- Joins a leg of a drone's landing gear to the rail that ties it to the next leg.
- Datum: the point where the two tubes' axes cross.
- Leg: aluminium tube, 18 x 1.5 mm, running through without a break.
- Rail: aluminium tube, 16 x 1.5 mm, square to the leg; its end stands 11.6 mm from the leg's axis.
- Both tubes have 3.2 mm cross holes, square to the plane of the two tubes: in the leg at the datum, in the rail 25 mm from it.
- Load: in a hard, sliding landing about 7 N m, in the plane of the tubes. No play may develop.
- Mud, fertiliser, daily rinsing.
- Never taken apart in normal service.
- 2,400 a year.

The joint has to stay stiff for life and never comes apart, so the tubes are bonded in with epoxy paste. M3 bolts through the cross holes hold them while it cures and back up the bond. Glass-filled nylon doesn't corrode, and one moulding replaces a welded or machined joint.

The leg's bore is 30 mm long, and the rail's socket is 24 mm deep with a floor that sets the rail's end. Both start 0.12 mm off the tube and open by 0.55° toward their mouths. That lets three side cores draw, and leaves a gap that the paste fills.

The walls are about 2.5 mm and thin a little toward the mouths. At the rail's socket the section is about 590 mm³, so 7 N m gives 12 MPa, low enough for damp nylon. Round pads give the bolt heads and nuts flat seats on the curved walls, and the cross holes are 3.4 mm.

The part in FreeCAD (millimetres):

```python
"""Rail tee."""

import math
import FreeCAD as App
import Part
from FreeCAD import Vector

CORE_DRAFT = 0.55
SOCKET_PLAY = 0.12
CLEAR = {3: 3.4, 4: 4.5, 5: 5.5}
SKID_D = 16
LEG_D = 18
TEE_WALL = 2.6
TEE_RUN = 15
TEE_BRANCH = 36
TEE_SCREW = 25


def tan(angle):
    return math.tan(math.radians(angle))


def tee_rooms(run, branch):
    """The two halves of the bore that runs along y, and the socket along z."""
    def room(d, start, end, axis):
        r = d / 2 + SOCKET_PLAY
        mouth = r + (end - start) * tan(CORE_DRAFT)
        return [
            Part.makeCone(r, mouth, end - 0.5 - start, axis * start, axis),
            Part.makeCone(mouth, mouth + 0.5, 0.5, axis * (end - 0.5), axis),
        ]
    return (room(run, 0, TEE_RUN, Vector(0, 1, 0))
            + room(run, 0, TEE_RUN, Vector(0, -1, 0))
            + room(branch, run / 2 + TEE_WALL, TEE_BRANCH, Vector(0, 0, 1)))


def tee_pad(d):
    return d / 2 + TEE_WALL + 0.9


run = LEG_D
branch = SKID_D

part = Part.makeCylinder(run / 2 + TEE_WALL, 2 * TEE_RUN, Vector(0, -TEE_RUN, 0), Vector(0, 1, 0))
neck = run / 2 + TEE_WALL + 2
solids = [
    Part.makeCone(run / 2 + TEE_WALL - 0.5, branch / 2 + TEE_WALL, neck),
    Part.makeCylinder(branch / 2 + TEE_WALL, TEE_BRANCH - neck, Vector(0, 0, neck)),
]
holes = []
for z, d in ((0, run), (TEE_SCREW, branch)):
    height = tee_pad(d) - d / 2
    for s in (1, -1):
        side = Vector(s, 0, 0)
        solids.append(Part.makeCone(7.5 / 2, 7.5 / 2 - height * tan(2), height, Vector(s * d / 2, 0, z), side))
        holes.append(Part.makeCylinder(CLEAR[3] / 2, height + 1, Vector(s * (d / 2 - 1), 0, z), side))

part = part.multiFuse(solids).removeSplitter()
part = part.cut(holes)
part = part.cut(tee_rooms(run, branch))

result = part
Part.show(result)
```
